Four small brackets hold a plastic dome down on a drone's hub plate. Radii are from the hub's axis and heights from the plate's top face.

- The plate has an M3 clearance hole for each bracket at radius 95.
- The dome's inner face passes through radius 107.0 at height 13.9, where it leans inward by 16°. An M3 screw enters there, square to the face. The face is curved: at height 5.3 its radius is 109.0.
- That screw is driven from outside. Nobody can hold a nut behind it once the dome is on.
- A foam seal lies on the plate from radius 110 outward and must stay clear.
- An electronics deck of 88 mm radius stands 25 mm above the plate.
- The bracket keeps the seal squeezed and holds the light dome against wind and vibration, in damp air.
- 80 a year.

A strip with one bend does this job, so I laser-cut 2 mm 5052, which bends without cracking, and fold it. The bend goes 16° past square, so the upright lies parallel to the dome and the screw pulls straight.

At the screw, the upright's face stops 1 mm short of the dome. That gap is there to let the dome drop on freely, and the screw closes it. Half of it would be too small: the dome is curved, and at height 5.3 the strip's two edges would reach radius 109.1 and foul it by 0.1 mm. With 1 mm they reach 108.6 and leave 0.4 mm free there.

With a 2.5 mm inside bend radius, the heel stays within radius 108.7 and clears the seal by 1.3 mm. The foot runs inward to radius 89, leaving flat metal around its screw at 95.

The strip is 12 mm wide. A 4.2 mm hole in the upright takes a pressed-in M3 clinch nut, so the outside screw always finds a fixed thread.

The part in build123d (millimetres):

```python
"""Dome tab."""

import math
from build123d import *

def sin(degrees):
    return math.sin(math.radians(degrees))


def cos(degrees):
    return math.cos(math.radians(degrees))


def tan(degrees):
    return math.tan(math.radians(degrees))


M3_CLEAR = 3.4
SHEET_T, BEND_R = 2, 2.5  # bent pieces, 5052
SEAL_SQUEEZED = 1.4
DOME_A, DOME_B, DOME_SINK = 112, 96, 10
DOME_WALL = 1.8
TAB_W, TAB_LEAN, TAB_HOLE_Z, TAB_PAST, TAB_SCREW_R, TAB_GAP = 12, 16, 13, 6, 95, 1  # the gap keeps the strip's edges off the curved dome
CLINCH_HOLE = 4.2


def dome_radius(z, inset=0):
    return (DOME_A - inset) * math.sqrt(1 - ((z + DOME_SINK) / (DOME_B - inset)) ** 2)


def facing(point, way, across=None):
    """A place whose z points along way."""
    return Location(Plane(point, x_dir=across, z_dir=way))


def on_dome(inset):
    """Where the first dome screw passes, seen from the dome's rim, so far under the outside; z points out."""
    return facing((dome_radius(TAB_HOLE_Z), 0, TAB_HOLE_Z), (cos(TAB_LEAN), 0, sin(TAB_LEAN)), (0, 1, 0)) * Pos(0, 0, -inset)


def bent_strip(points):
    """The section of a bent sheet whose outside runs through points, with the metal to their left."""
    with BuildSketch() as section:
        with BuildLine():
            FilletPolyline(*points, radius=BEND_R + SHEET_T)
            offset(amount=SHEET_T, side=Side.LEFT)
        make_face()
    return section.sketch


DOME_SEAT = Pos(0, 0, SEAL_SQUEEZED)
TAB_FACE = DOME_SEAT * on_dome(DOME_WALL + TAB_GAP)
TAB_HEEL = TAB_FACE.position.X + TAB_FACE.position.Z * tan(TAB_LEAN)
TAB_LEG = TAB_FACE.position.Z / cos(TAB_LEAN) + TAB_PAST

with BuildPart() as tab:
    with BuildSketch(Plane.XZ):
        add(bent_strip([(TAB_SCREW_R - TAB_PAST, 0), (TAB_HEEL, 0), (TAB_HEEL - TAB_LEG * sin(TAB_LEAN), TAB_LEG * cos(TAB_LEAN))]))
    extrude(amount=TAB_W / 2, both=True)
    with Locations((TAB_SCREW_R, 0, SHEET_T)):
        Hole(M3_CLEAR / 2, SHEET_T)
    with Locations(TAB_FACE):
        Hole(CLINCH_HOLE / 2, SHEET_T)

result = tab.part
```
